Base for the fixed spiral electrode of a vacuum capacitor; it also stiffens the vessel's soft copper floor. Heights are from the floor's inner face.

- Floor: 1.21 thick, flat to 65.8 across, with a 12 mm hole. A foot 1.52 thick lies under it, with the same hole. This part centres both and closes the hole vacuum-tight.
- Spiral: copper strip 0.3 thick and 13.5 high, on edge, its top at 16. It has 14 turns, growing 1.2 in radius each, from 10.2 to 27. Every turn must be placed without adjustment.
- A second spiral dips between the turns, down to 4 at its deepest setting.
- The assembly jig reaches this part only from below the foot, and must find its centre and the spiral's angle there. A conductor lies at -15.2.
- Load: 1 bar on the floor from below; 50 A rms at 13.56 MHz.
- Vacuum above, air below. Furnace near 800 °C, bake near 400 °C.
- 2,000 a year, one per capacitor.

Three jobs meet here: placing a spiral, stiffening a floor and showing a jig where things are. One piece turned from oxygen-free copper does them all, as it conducts well and suits brazing and vacuum.

- **Disc, 63 × 3:** as a plate resting on its edge, the bare floor would see 1.24 × 0.101 × (32.9 / 1.21)² = 93 MPa, and soft copper yields near 50. With the disc brazed on, this falls below 10, even under the groove. Its top stays 1 mm below the other spiral at the deepest setting, and its upper rim is rounded 0.4, since sharp edges start arcs.
- **Spiral groove, 0.5 deep and 0.8 wide:** the outer flank places the strip. The other 0.5 of width holds the braze wire.
- **Spigot, 11.9 × 8:** it centres floor and foot, and stands 5.3 out below the foot for the jig. A flat on its last 4 mm gives the spiral's angle. The flat ends below the foot, so both holes are filled by a full circle.

The model, in build123d:

```python
"""Fixed plate. The spigot centres floor and foot; its flat shows the braze jig the spiral's angle."""

from build123d import *

BRAZE_PLAY = 0.1  # on the diameter of a brazed spigot
BACKING_D = 63  # of the disc that stiffens the soft floor
STRIP_T = 0.3
GAP = 0.3
SPIRAL_R, HALF_TURNS = 10.5, 28
SPIRAL_STEP = STRIP_T + GAP
SPIRAL_ENDS = SPIRAL_R - SPIRAL_STEP / 2, SPIRAL_R + (HALF_TURNS - 0.5) * SPIRAL_STEP
GROOVE_W, GROOVE_DEPTH = 0.8, 0.5  # holds the strip and, inside it, a filler wire of 0.5
PLATE_T = 3
PLATE_R = 0.4
SPIGOT_D = 12
SPIGOT_H = 8
SPIGOT_FLAT = 1.5
SPIGOT_FLAT_H = 4
CHAMFER = 0.3
UP = (Align.CENTER, Align.CENTER, Align.MIN)
DOWN = (Align.CENTER, Align.CENTER, Align.MAX)


def circle(part, d, z):
    """The round edge of that diameter at that height."""
    return part.edges().filter_by(GeomType.CIRCLE).filter_by(lambda e: abs(2 * e.radius - d) + abs(e.arc_center.Z - z) < 0.001)


def spiral_band(inner, outer):
    """Half turns about two centres, so that the gap to its twin is the same all along; measured from the strip's inner face."""
    with BuildSketch() as band:
        with BuildLine():
            for face in inner, outer:
                for n in range(HALF_TURNS):
                    CenterArc(((n % 2 - 0.5) * SPIRAL_STEP, 0), SPIRAL_R + n * SPIRAL_STEP + face, 180 * (n % 2), 180)
            for x in SPIRAL_ENDS:
                Line((x + inner, 0), (x + outer, 0))
        make_face()
    return band.sketch


def groove():
    """Its outer flank places every turn of a spiral, its ends the spiral's angle."""
    with BuildPart() as part:
        with BuildSketch():
            add(spiral_band(STRIP_T - GROOVE_W, STRIP_T))
            with Locations([(x + STRIP_T - GROOVE_W / 2, 0) for x in SPIRAL_ENDS]):
                Circle(GROOVE_W / 2)
        extrude(amount=GROOVE_DEPTH, dir=(0, 0, 1))
    return part.part


spigot_d = SPIGOT_D - BRAZE_PLAY
with BuildPart() as part:
    Cylinder(BACKING_D / 2, PLATE_T, align=UP)
    fillet(circle(part, BACKING_D, PLATE_T), PLATE_R)
    Cylinder(spigot_d / 2, SPIGOT_H, align=DOWN)
    chamfer(circle(part, spigot_d, -SPIGOT_H), CHAMFER)
    with Locations((spigot_d / 2, 0, -SPIGOT_H)):
        Box(2 * SPIGOT_FLAT, SPIGOT_D, SPIGOT_FLAT_H, align=UP, mode=Mode.SUBTRACT)
    with Locations((0, 0, PLATE_T - GROOVE_DEPTH)):
        add(groove(), mode=Mode.SUBTRACT)

result = part.part
```
